- A plastic gear wheel passes the drive from a motor pinion to a track wheel. This piece is its fixed axle and keeps it in place.
- Datum: outer face of a 4 mm aluminium side frame, which has an 8 mm reamed hole on the wheel's axis.
- The wheel has a 12 mm bore and is 13 mm long. It must run 0.2 mm clear of the frame, with about 0.2 mm of play at its outer end.
- The wheel's hub is 18 mm across.
- Both sides of the frame can be reached during assembly.
- Load: 190 N radial when the motor stalls in the worse direction. The wheel turns at about 42 rpm.
- Damp, gritty air; no regular greasing.
- 40 a year.

A plastic bore on a smooth steel journal needs no bearing here: 190 / (12 × 13) = 1.2 MPa at 42 rpm. Stainless 303 turns well and doesn't rust under the wheel.

I start from 14 mm hexagon bar. Left 4 mm thick at the outer end, the hexagon is both the spanner grip and the shoulder that holds the wheel, as it is wider than the 12 mm bore. The journal is 11.9 mm across and 13.4 mm long: the wheel's 13 mm plus 0.2 mm at each end. The stud alone doesn't keep the inner gap open: the wheel can slide in by 0.2 mm, and its hub then rubs on the frame. A collar on the stud can't hold it off, as it wouldn't pass through the wheel's bore. So a shim washer, 12 × 18 × 0.2 mm, goes on the journal between hub and frame, in stainless steel against the damp. That leaves 13.4 - 13 - 0.2 = 0.2 mm of play at the outer end.

A 7.95 mm spigot centres the stud in the frame. It is 3.5 mm long, shorter than the plate, so an M6 nut behind pulls the journal's shoulder hard against the frame. The nut gets a 12 mm washer, 1.6 mm thick, under it: at 10 mm across flats it would hardly bear round the 8 mm hole. A relief groove lets the thread run out before the spigot. Journal, spigot and thread are cut in one chucking, so they share an axis. The model below is the stud alone; the nut and both washers are bought.

CAD program (build123d, mm):

```python
"""Idler stud."""

import math
from build123d import *

EDGE = 0.3  # lead-in chamfer
RUN = 0.05
FRAME_IN = 102
FRAME_T = 4
FRAME_OUT = FRAME_IN + FRAME_T
HEX_AF = 14
SPIGOT_D = 8
SPIGOT_LENGTH = 3.5
AXLE_THREAD = 6
NUT_END = 10.5
RELIEF_WIDTH = 2
RELIEF_D = 4.6
IDLER_Y = 106.2  # a 0.2 shim washer holds the wheel's hub off the frame
IDLER_WIDTH = 13
IDLER_BORE = 12
STUD_HEAD = 4


def polar(radius, angle, centre=(0, 0)):
    return centre[0] + radius * math.cos(math.radians(angle)), centre[1] + radius * math.sin(math.radians(angle))


def ring_of(count, diameter, start=0, centre=(0, 0)):
    return [polar(diameter / 2, start + 360 * k / count, centre) for k in range(count)]


def outline(corners):
    """A face through corners (x, y), or (x, y, radius) where they are rounded."""
    points, spans = [Vector(c[0], c[1]) for c in corners], []
    for k, corner in enumerate(corners):
        here = points[k]
        if len(corner) == 2:
            spans.append((here, here))
            continue
        back, on = (points[k - 1] - here).normalized(), (points[(k + 1) % len(points)] - here).normalized()
        half = math.acos(back.dot(on)) / 2
        reach, rise = corner[2] / math.tan(half), corner[2] / math.sin(half) - corner[2]
        spans.append((here + back * reach, here + (back + on).normalized() * rise, here + on * reach))
    edges = []
    for span, after in zip(spans, spans[1:] + spans[:1]):
        if len(span) == 3:
            edges.append(Edge.make_three_point_arc(*span))
        if (after[0] - span[-1]).length > 1e-6:
            edges.append(Edge.make_line(span[-1], after[0]))
    return Face(Wire(edges))


def plate(corners, plane, thickness, mode=Mode.ADD):
    extrude(plane * outline(corners), amount=thickness, dir=plane.z_dir, mode=mode)


def turned(profile, mode=Mode.ADD):
    """Revolves corners (diameter, z) about z."""
    revolve(Plane.XZ * outline([(d / 2, z) for d, z in profile]), Axis.Z, mode=mode)


def hexagon(across_flats, z0, z1, mode=Mode.ADD):
    plate(ring_of(6, across_flats / math.cos(math.pi / 6)), Plane.XY.offset(z0), z1 - z0, mode)


def seat(diameter, shoulder, end):
    """A diameter from a shoulder to its chamfered end."""
    return [(diameter, shoulder), (diameter, end - math.copysign(EDGE, end - shoulder)), (diameter - 2 * EDGE, end)]


def nut_end(shoulder, way, length=NUT_END):
    """An M6 end with its relief, from a shoulder to the tip."""
    return [(d, shoulder + way * z)
            for d, z in ((RELIEF_D, 0), (RELIEF_D, RELIEF_WIDTH), (AXLE_THREAD, RELIEF_WIDTH), (AXLE_THREAD, length - 0.7), (RELIEF_D, length), (0, length))]


FRAME_END = [*seat(SPIGOT_D - RUN, 0, -SPIGOT_LENGTH), *nut_end(-SPIGOT_LENGTH, -1, NUT_END + 1)]
STUD_JOURNAL = IDLER_Y + IDLER_WIDTH + 0.2 - FRAME_OUT
STUD_END = [*seat(IDLER_BORE - 0.1, STUD_JOURNAL, 0), *FRAME_END]

with BuildPart() as stud:
    turned([(0, STUD_JOURNAL), *STUD_END])
    hexagon(HEX_AF, STUD_JOURNAL, STUD_JOURNAL + STUD_HEAD)

result = stud.part
```
